- When one front wheel of a driverless mower rises, this part meets a rubber buffer on the chassis and passes the force into the axle.
- Buffer: 40 mm across, flat underneath, 3 mm above the part at rest. Its centre is the datum.
- Below: the top edge of an upright steel web, 8 mm thick, running fore and aft under the buffer's centre. The web begins 20 mm ahead of the datum and runs on rearward.
- Motion: as the axle swings on, the buffer slides about 5 mm rearward on the part.
- Load: up to 10 kN through the buffer.
- Grit and water thrown up by the tyre.
- 40 needed a year.

An 8 mm edge would cut into the buffer, so the force needs a flat face as wide as the buffer itself. I make the part 40 mm wide. Its front edge is level with the buffer's, and it runs 26 mm behind the centre instead of 20, so the buffer stays fully supported while it slides 5 mm.

The plate overhangs the web by 16 mm on each side. Spread over the buffer's face, 10 kN is 8 MPa. Bending beside the web is then 8 × 16² ÷ 2 = 1,020 N mm per mm of length. At 6 mm thickness that gives 170 MPa, about half the yield of S355.

It is laser-cut flat and welded to the web. The corners have 6 mm radii. There are no holes, because nothing is screwed to it.

The model, in CadQuery:

```python
"""Bump plate. Drawn about the buffer's centre, x to the rear and z up from the web's top edge; the buffer creeps aft on it as the axle swings on."""

import cadquery as cq

BUFFER_D = 40
BUMP_PLATE = (46, 40, 6)

length, width, t = BUMP_PLATE
result = (
    cq.Workplane("XY")
    .center(length / 2 - BUFFER_D / 2, 0)
    .rect(length, width)
    .extrude(t)
    .edges("|Z")
    .fillet(6)
)
```
